A bar across the open side of a conveyor deck keeps pallets aboard. Two parallel levers carry it at points 515 mm apart, each by a 10 mm shoulder screw with an M8 thread, and it lies against their inner faces. The deck's end roller runs parallel to it, with its surface 21.5 mm inside those faces, and the bar must pass it as it folds. Raised, these points are 20 mm above the roller tops; folded, they are 41 mm below, and the bar must then clear the pallets. A runaway pallet presses it outward with 8 kN, spread along its length. Counterweights raise it without power and can lift at most 2 kg. The deck is used indoors. Make 80 a year.

Strength and weight pull against each other. With 8 kN spread over 515 mm, the bending moment is 8,000 × 0.515 / 8 = 515 N m. A flat bar 50 mm high and 15 mm thick then sees 275 MPa. S235 would yield, and 6061-T6 would have nothing in hand. S355 would hold but weigh 3.4 kg, which the counterweights can't lift. In 7075-T6 the bar weighs 1.2 kg and has strength in hand.

At 50 mm high, it stands 45 mm above the rollers when raised and 16 mm below them when folded. At 15 mm thick, it passes the end roller with about 6 mm to spare. It is 575 mm long, 30 mm past each screw. The two M8 threads go right through. It is sawn from flat bar and tapped in a jig.

The part in CadQuery (millimetres):

```python
"""Stop bar."""

import cadquery as cq

BOTH = (-1, 1)

STOP_Y = (-345, 170)
STOP_BAR_H = 50
STOP_BAR_T = 15
STOP_BAR_OVER = 30
STOP_SPAN = STOP_Y[1] - STOP_Y[0]
STOP_BAR_HOLES = [(a * STOP_SPAN / 2, 0) for a in BOTH]


def make_stop_bar():
    return (
        cq.Workplane("XY")
        .box(STOP_SPAN + 2 * STOP_BAR_OVER, STOP_BAR_H, STOP_BAR_T)
        .faces(">Z")
        .workplane(origin=(0, 0, 0))
        .pushPoints(STOP_BAR_HOLES)
        .hole(8)
    )


result = make_stop_bar()
```
